Both fingers of a gripper slide on one steel rail, which has to pass over the belt's two pulleys. Something must carry it at that height. Lengths are from the gripper's middle, heights from the base plate.

- Rail: 9 wide, 170 long, holes for M3 every 20 from −80 to 80.
- Base plate: flat, with M3 threads at the same places from −60 to 60. Four countersunk M4 screws lie flush in it, 8.5 to either side of the centreline and 8.5 to either side of the middle.
- Pulleys: nearest edges 70 from the middle on either side; their axles end 8.5 high.
- Belt runs: 12.7 to either side of the centreline, teeth inward.
- Finger carriers: each grips one run of the belt, with a jaw that slides along inside it, 10.3 from the centreline.
- Each carriage is 40 long, with its middle up to 60.5 out.
- Grip force tips a carriage with up to 7.7 Nm.
- Quantity: 2,000 a year.

A plain bar does this job. It is 9 high, so the rail runs 0.5 above the ends of the axles. At 10 wide it supports the 9 mm rail over its full width and leaves 5.3 to the carriers' jaws and more than 7 to the backs of the belt. Its edges cover the countersinks of the four M4 screws by 1, so no head may stand proud of the plate, or the bar would tip.

Its length of 132 ends 4 before the pulleys. The rail then overhangs by 19 at each end, but the middle of a fully opened carriage, at 60.5, still stands over the bar.

I saw it from 10 mm square 6061 and mill one side down to 9, since the height is the only size that matters. Seven 3.4 mm holes match the plate's threads. The rail's own screws pass through them, so the bar is clamped between rail and plate and needs no thread. The rail's two outermost holes stay empty.

The model, in OpenSCAD:

```openscad
// Rail riser. z counts from the gripper's mounting face toward the fingertips: the base plate's face, on which the bar stands, is at z = 44.

$fn = 96;

CLEAR_3 = 3.4;
PLATE_BOTTOM = 44;
RAIL_PITCH = 20;
RISER = [10, 132, 9];
RAIL_SCREWS = [-60 : RAIL_PITCH : 60];
RAIL_FOOT = PLATE_BOTTOM + RISER[2];
eps = 0.01;

// Holes along z, from one level to another.
module bores(spots, dia, start, end) {
    for (spot = spots)
        translate([spot[0], spot[1], start - eps])
            cylinder(d = dia, h = end - start + 2 * eps);
}

module bar_along_y(size, foot) {
    translate([-size[0] / 2, -size[1] / 2, foot])
        cube(size);
}

difference() {
    bar_along_y(RISER, PLATE_BOTTOM);
    bores([for (y = RAIL_SCREWS) [0, y]], CLEAR_3, PLATE_BOTTOM, RAIL_FOOT);
}
```
